- Closes the front of a 50 mm air cylinder (1 MPa) and backs the spring of a rod brake. z = 0 is the seam with the brake's front housing.
- Front housing: 70 mm square, with a spigot 62 mm across and 4 mm long.
- Brake spring: swells to 58 mm outside; pushes 508 N at z = 15. A ball cage (27 mm bore) and the brake's shoe holder (1,370 N) stop at z = 13.
- Rod: 20 mm, in a 23 x 12 mm bushing and a 28 x 4.5 mm lip seal.
- Tube: 50 mm bore, 55 mm outside, seated at z = 55. The piston stops at z = 60.
- Cushion ring: 26 mm, enters 24 mm past the stop face through a 33 x 3.7 mm seal.
- Four M8 tie rods on a 52 mm square enter 15 mm from each end, at 4.7 kN each.
- On top: a G3/8 port at x = 12, z = 42 and a G1/4 vent at x = -13, z = 23, with an 8 x 3 mm filter disc pressed in below the vent.
- Cushion needle: M5 x 0.5 in an 8 mm bore, from the -x side at z = 45.
- Damper washer: 47.5 x 2 mm, 36 mm bore, seated at z = 16; a toothed ring for a 30 mm shaft holds it.
- 3,000 a year.

This piece is half brake housing and half cylinder cover, with thick walls and many bores, so I gravity die cast it in A356 and machine what seals or guides. The outside tapers 1 degree from the seam.

The spring room is 59 mm at its seat, 1 mm over the swollen spring, and opens at 2 degrees so that the core draws. It can hardly be wider: at the seam the 62 mm recess for the front housing surrounds it, and leaves 1.8 mm to the tie rod threads. A 30 mm boss in its middle stops cage and shoe holder at z = 13.

Bushing seat, rod seal groove, cushion chamber and tube spigot all open toward the spigot's end. They are turned in one chucking, so rod and tube share an axis. The 29 mm chamber is 27 mm deep, 3 mm more than the cushion ring needs.

The M8 holes are tapped 17 mm from both faces, with 12 mm of metal between their ends. At 4.7 kN the threads see about 19 MPa of shear, against 50 allowed.

The part in CadQuery (millimetres):

```python
"""Rod cover. z = 0 is the seam with the front housing.

Sizes that end in _AT, and the second figure of each port, are stations along the rod: z + 53.
"""

from math import cos, radians, sin, tan
import cadquery as cq

ROD_D = 20
SIDE, TIE_SQUARE = 70, 52
FRONT_L = 53
ROD_COVER_L = 55
TUBE_AT = FRONT_L + ROD_COVER_L
LEAD, BREAK = 0.5, 0.3  # lead-in chamfers and broken edges
ROD_CLEAR_D = 20.6
M5_FINE = (5, 0.5, 4.5)
M8 = (8, 1.25, 6.8)
G1_4 = (13.16, 1.337, 11.8)
G3_8 = (16.66, 1.337, 15.25)
HOUSING_DRAFT = 1
SEAM_R = 5
REAR_R = 8.5
COLLAR_D, COLLAR_L = 57, 1
TIE_TAP_DEPTH = 17
TIE_DRILL_DEPTH = 21
VENT_PORT = (G1_4, 76, -13, 19, 11, 13.5)
RETRACT_PORT = (G3_8, 95, 12, 23, 11.5, 14)
AIR_WAY_D = 9
ELEMENT_D, ELEMENT_T, VENT_WAY_D, VENT_HOLE_D, VENT_HOLE_RISE = 8, 3, 4, 3, 11
SEAL_LIP_D = 25
SEAL_GROOVE_D = 28
SEAL_GROOVE_W = 5
CAVITY_D, PILOT_D, PILOT_L = 59, 62, 4  # the brake spring swells by 1 as it is pressed
CORE_DRAFT, CAST_R = 2, 1.5
STOP_AT, STOP_D = 66, 30  # the boss that stops shoe holder and ball cage
SPRING_SEAT_AT, BUMPER_SEAT_AT, BUMPER_SEAT_D = 68, 69, 48
BUSH_AT = 67.5
BUSH_D = 23
BUSH_L = 12
ROD_SEAL_AT = BUSH_AT + BUSH_L
SPIGOT_D, SPIGOT_L = 49.9, 5
GASKET_GROOVE_D, GASKET_GROOVE_W, GASKET_LAND = 47.6, 2, 1.2
CUSHION_BORE, CUSHION_GROOVE_D, CUSHION_GROOVE_W, CUSHION_LIP = 29, 33, 4, 1.5
FRONT_NEEDLE_AT = 98
NEEDLE_BORE, NEEDLE_BORE_FLOOR, NEEDLE_THREAD_END, NEEDLE_SEAT, NEEDLE_SEAT_D = 8, 26, 18.5, 16, 2.5  # radii from the rod's axis
BLEED_D, BLEED_R = 1.5, 18.2
TIE_POINTS = [(x * TIE_SQUARE / 2, y * TIE_SQUARE / 2) for x, y in ((-1, 1), (1, 1), (1, -1), (-1, -1))]


def half_section(points):
    """The half section through (radius, z) points, revolved about z."""
    return cq.Workplane("XZ").polyline(points).close().revolve(360, (0, 0, 0), (0, 1, 0))


def groove(top_d, root_d, start, width):
    """The corners of a square groove, from start onward."""
    return [(top_d / 2, start), (root_d / 2, start), (root_d / 2, start + width), (top_d / 2, start + width)]


def housing_side(station):
    """Width of the lock housing, which is drafted both ways from its seam."""
    return SIDE - 2 * abs(station - FRONT_L) * tan(radians(HOUSING_DRAFT))


def port_height(port):
    """Height of the top face above the rod's axis at a port."""
    return housing_side(port[1]) / 2


def port_plane(port, origin_at):
    """The mouth of a port, on a cover whose origin is at that station."""
    lean = radians(HOUSING_DRAFT)
    return cq.Plane(
        origin=(port[2], port_height(port), port[1] - origin_at),
        xDir=(0, -sin(lean), cos(lean)),
        normal=(0, cos(lean), sin(lean)),
    )


def port_hole(port, origin_at, way_d, way_end):
    """Thread, tapping hole and air way of a port."""
    (major, _, core), _, _, _, tapped, drilled = port
    mouth = port_plane(port, origin_at)
    return (
        cq.Workplane(mouth).circle(major / 2).extrude(tapped, both=True)
        .union(cq.Workplane(mouth).circle(core / 2).extrude(-drilled))
        .union(cq.Workplane(mouth).circle(way_d / 2).extrude(way_end - port_height(port)))
    )


def needle_hole(z, side, spigot_face):
    """Bore, thread, chamber and seat of a cushion needle, and the bleed hole from the spigot's face."""
    hole = cq.Workplane("XY", origin=(-BLEED_R, 0, z)).circle(BLEED_D / 2).extrude(spigot_face - z)
    for d, floor in ((NEEDLE_BORE, NEEDLE_BORE_FLOOR), (M5_FINE[0], NEEDLE_THREAD_END), (M5_FINE[2], NEEDLE_SEAT), (NEEDLE_SEAT_D, ROD_D / 2)):
        hole = hole.union(cq.Workplane("YZ", origin=(-floor, 0, z)).circle(d / 2).extrude(-SIDE / 2))
    lead_in = cq.Solid.makeCone(
        NEEDLE_BORE / 2, NEEDLE_BORE / 2 + 2 * LEAD, 2 * LEAD, cq.Vector(LEAD - side, 0, z), cq.Vector(-1, 0, 0)
    )
    return hole.union(cq.Workplane(obj=lead_in))


def rod_cover_skin():
    """The cast outside of the rod cover."""
    block = ROD_COVER_L - COLLAR_L
    rear_side = housing_side(FRONT_L + block)
    seam = cq.Sketch().rect(SIDE, SIDE).vertices().fillet(SEAM_R).reset()
    rear = cq.Sketch().rect(rear_side, rear_side).vertices().fillet(REAR_R).reset()
    collar = cq.Solid.makeCone(COLLAR_D / 2 + 0.5, COLLAR_D / 2, COLLAR_L, cq.Vector(0, 0, block), cq.Vector(0, 0, 1))
    return (
        cq.Workplane("XY")
        .placeSketch(seam, rear.moved(cq.Location(cq.Vector(0, 0, block))))
        .loft(ruled=True)
        .faces(">Z").edges().fillet(2)
        .union(cq.Workplane(obj=collar))
        .edges("%CIRCLE").edges(cq.selectors.NearestToPointSelector((0, 0, block))).fillet(CAST_R)
        # The retract port's sealing land runs on into the round of the rear edge
        .union(cq.Workplane(port_plane(RETRACT_PORT, FRONT_L)).circle(RETRACT_PORT[3] / 2).extrude(-2))
    )


def spring_cavity():
    """The cast room round the brake spring."""
    seat = SPRING_SEAT_AT - FRONT_L
    return [(CAVITY_D / 2 + seat * tan(radians(CORE_DRAFT)), 0), (CAVITY_D / 2, seat)]


def spigot(seat, way):
    """A tube spigot from its end to the tube's seat."""
    return [(SPIGOT_D / 2 - 0.3, seat + way * SPIGOT_L), (SPIGOT_D / 2, seat + way * (SPIGOT_L - 0.8)), (SPIGOT_D / 2, seat)]


PILOT_RECESS = [(PILOT_D / 2 + 0.3, 0), (PILOT_D / 2, 0.3), (PILOT_D / 2, PILOT_L + 0.5)]
FRONT_CHAMBER_AT = ROD_SEAL_AT + SEAL_GROOVE_W + CUSHION_LIP
ROD_COVER_BORE = [(d / 2, at - FRONT_L) for d, at in (
    (CUSHION_BORE, TUBE_AT + SPIGOT_L), (CUSHION_BORE, FRONT_CHAMBER_AT), (SEAL_LIP_D, FRONT_CHAMBER_AT), (SEAL_LIP_D, ROD_SEAL_AT), (BUSH_D + 2 * BREAK, ROD_SEAL_AT),
    (BUSH_D, ROD_SEAL_AT - 0.8), (BUSH_D, BUSH_AT), (ROD_CLEAR_D, BUSH_AT), (ROD_CLEAR_D, STOP_AT))]

stop, seat, floor = (at - FRONT_L for at in (STOP_AT, SPRING_SEAT_AT, BUMPER_SEAT_AT))
end = ROD_COVER_L + SPIGOT_L

nose = spigot(ROD_COVER_L, 1)
gasket = groove(SPIGOT_D, GASKET_GROOVE_D, ROD_COVER_L + GASKET_LAND + GASKET_GROOVE_W, -GASKET_GROOVE_W)
cover = rod_cover_skin().union(half_section([(0, end), *nose[:2], *gasket, nose[2], (0, ROD_COVER_L)]))

# Spring chamber and the recess for the front cover
chamber = half_section([(0, 0), *spring_cavity(), (BUMPER_SEAT_D / 2, seat), (BUMPER_SEAT_D / 2, floor), (STOP_D / 2, floor), (STOP_D / 2, stop), (0, stop)])
chamber = chamber.edges("%CIRCLE").edges(cq.selectors.RadiusNthSelector(-2)).fillet(1)
cover = cover.cut(chamber)
cover = cover.cut(half_section([(0, 0), *PILOT_RECESS, (0, PILOT_RECESS[-1][1])]))

# Bushing seat, rod seal groove, cushion chamber and cushion seal groove
cover = cover.cut(half_section([(0, end), *ROD_COVER_BORE, (0, stop)]))
cover = cover.cut(cq.Workplane("XY", origin=(0, 0, ROD_SEAL_AT - FRONT_L)).circle(SEAL_GROOVE_D / 2).extrude(SEAL_GROOVE_W))
cover = cover.cut(cq.Workplane("XY", origin=(0, 0, end - CUSHION_LIP)).circle(CUSHION_GROOVE_D / 2).extrude(-CUSHION_GROOVE_W))

# Tie rod threads in both faces
for z, way in ((0, 1), (ROD_COVER_L - COLLAR_L, -1)):
    for d, depth in ((M8[0], TIE_TAP_DEPTH), (M8[2], TIE_DRILL_DEPTH)):
        cover = cover.cut(cq.Workplane("XY", origin=(0, 0, z)).pushPoints(TIE_POINTS).circle(d / 2).extrude(way * depth))

cover = cover.cut(port_hole(RETRACT_PORT, FRONT_L, AIR_WAY_D, 0))

# Vent, the filter's seat, and the hole from the spring chamber
cover = cover.cut(port_hole(VENT_PORT, FRONT_L, VENT_WAY_D, VENT_HOLE_RISE - VENT_HOLE_D / 2))
cover = cover.cut(cq.Workplane(port_plane(VENT_PORT, FRONT_L)).circle(ELEMENT_D / 2).extrude(-(VENT_PORT[5] + ELEMENT_T)))
cover = cover.cut(
    cq.Workplane("XY", origin=(VENT_PORT[2], VENT_HOLE_RISE, floor)).circle(VENT_HOLE_D / 2).extrude(VENT_PORT[1] - BUMPER_SEAT_AT)
)

cover = cover.cut(needle_hole(FRONT_NEEDLE_AT - FRONT_L, housing_side(FRONT_NEEDLE_AT) / 2, end))

result = cover
```
